- The bare board of a plug-in processor card that stands upright in a small robot car. Pupils pull it out and push it back.
- Datum: middle of its lower edge when seated; x across, y up.
- Socket: slot 48.26 mm long for a 1.6 mm card, 7.8 mm deep, with 18 contact places a side at 2.54 mm pitch.
- A 1.5 mm key fills the slot's whole depth at x −11.43.
- Parts to carry: LEDs at x 0 and ±11.2, from y 15.9 to 32.7; buttons at (±20.5, 26.6); a USB-C socket at the top edge, centred at y 40.6.
- A hand pushes the top edge with 5 N, forward or back.
- Dry classrooms; 3,000 a year.

The socket sets the thickness, so this is 1.6 mm FR4, routed, with gold fingers along the lower edge. The card is 50 mm wide and steps down to a 48 mm tongue, which has 0.13 mm of play at each end.

The tongue is 8.8 mm high, so the shoulders stay 1 mm above the socket and the card bottoms in the slot. A 2 mm notch as deep as the tongue straddles the key. Turned round, the card meets the key at the slot's mouth and goes no further.

Frequent plugging asks for easy entry: the tongue's corners are cut by 1 mm, and both faces are bevelled at 20° over the last 1.1 mm. A height of 43 mm takes the USB socket at the top.

The 5 N push gives 5 × 35.2 = 176 N mm at the socket's mouth, about 9 MPa.

CAD program (build123d, mm):

```python
"""Controller."""

import math
from build123d import *

BOARD_T = 1.6
PITCH = 2.54  # standard pin headers and sockets
CARD = (50, 43)
CARD_CORNER = 3
CARD_BEVEL = (1.1, 20)  # depth and angle
FINGERS = 18  # a side, at 2.54 pitch
TONGUE = (48, 8.8)
KEY_WAY = 5  # the socket has a key in place of this pair of contacts, so the card goes in one way only
KEY_X = (KEY_WAY - (FINGERS + 1) / 2) * PITCH
KEY_NOTCH = 2


def card_outline():
    with BuildSketch() as outline:
        with Locations((0, TONGUE[1])):
            Rectangle(CARD[0], CARD[1] - TONGUE[1], align=(Align.CENTER, Align.MIN))
        Rectangle(*TONGUE, align=(Align.CENTER, Align.MIN))
        fillet(outline.vertices().group_by(Axis.Y)[-1], CARD_CORNER)
        fillet(outline.vertices().group_by(Axis.Y)[1].sort_by(Axis.X)[1:-1], 0.6)
        chamfer(outline.vertices().group_by(Axis.Y)[0], 1)
        with Locations((KEY_X, 0)):
            SlotOverall(2 * TONGUE[1], KEY_NOTCH, rotation=90, mode=Mode.SUBTRACT)
    return outline.sketch


depth, angle = CARD_BEVEL
bevel = depth * math.tan(math.radians(angle))
with BuildPart() as card:
    extrude(card_outline(), amount=BOARD_T)
    with BuildSketch(Plane.YZ):
        Polygon((0, 0), (depth, 0), (0, bevel), align=None)
        Polygon((0, BOARD_T), (0, BOARD_T - bevel), (depth, BOARD_T), align=None)
    extrude(amount=CARD[0] / 2, both=True, mode=Mode.SUBTRACT)

result = card.part
```
